On the input of a robot gear, a cam floats sideways on a 25 mm hub and orbits by up to 0.3 mm at each turn, at up to 5,500 rpm, while a narrow open circlip keeps it on. This part lies between the two, so that the cam slides on a full, smooth ring, and it should take an estimated 250 N of end thrust when the arm drives the motor back. The cam offers a flat seat 33 mm across and 0.5 deep round its 26 mm bore; from the seat's floor to the circlip there is at least 1.2 mm, some of which must stay free, and the space is greased. Plan for 6,000 a year.

Sliding is slow, 0.3 mm x 576 rad/s = 0.17 m/s, but it never stops, so the face should be hard and flat. Hardened spring steel strip already is. One stroke of a compound die pierces and blanks the ring, and tumbling takes off the burr.

The outside is 32 mm, which leaves 0.5 mm a side in the seat for the cam's orbit. The 25.2 bore sits close on the hub, so the washer stays central while the cam moves under it.

At 1 mm thick it leaves at least 0.2 mm of end play and stands half a millimetre out of the seat, which keeps the circlip off the cam. The contact ring from about 26.6 to 32 mm has some 250 mm², so 250 N presses with only 1 MPa.

The part in OpenSCAD (millimetres):

```openscad
// Rub washer.

$fn = 96;

cam_bore_d = 26;
cam_seat_d = 33;
hub_d = 25;
float_gap = (cam_bore_d - hub_d) / 2;  // lets the cam centre itself in the mesh
washer_d = cam_seat_d - 2 * float_gap;
washer_bore_d = hub_d + 0.2;
washer_t = 1;
eps = 0.01;

module washer() {
    difference() {
        cylinder(d = washer_d, h = washer_t);
        translate([0, 0, -eps])
            cylinder(d = washer_bore_d, h = washer_t + 2 * eps);
    }
}

washer();
```
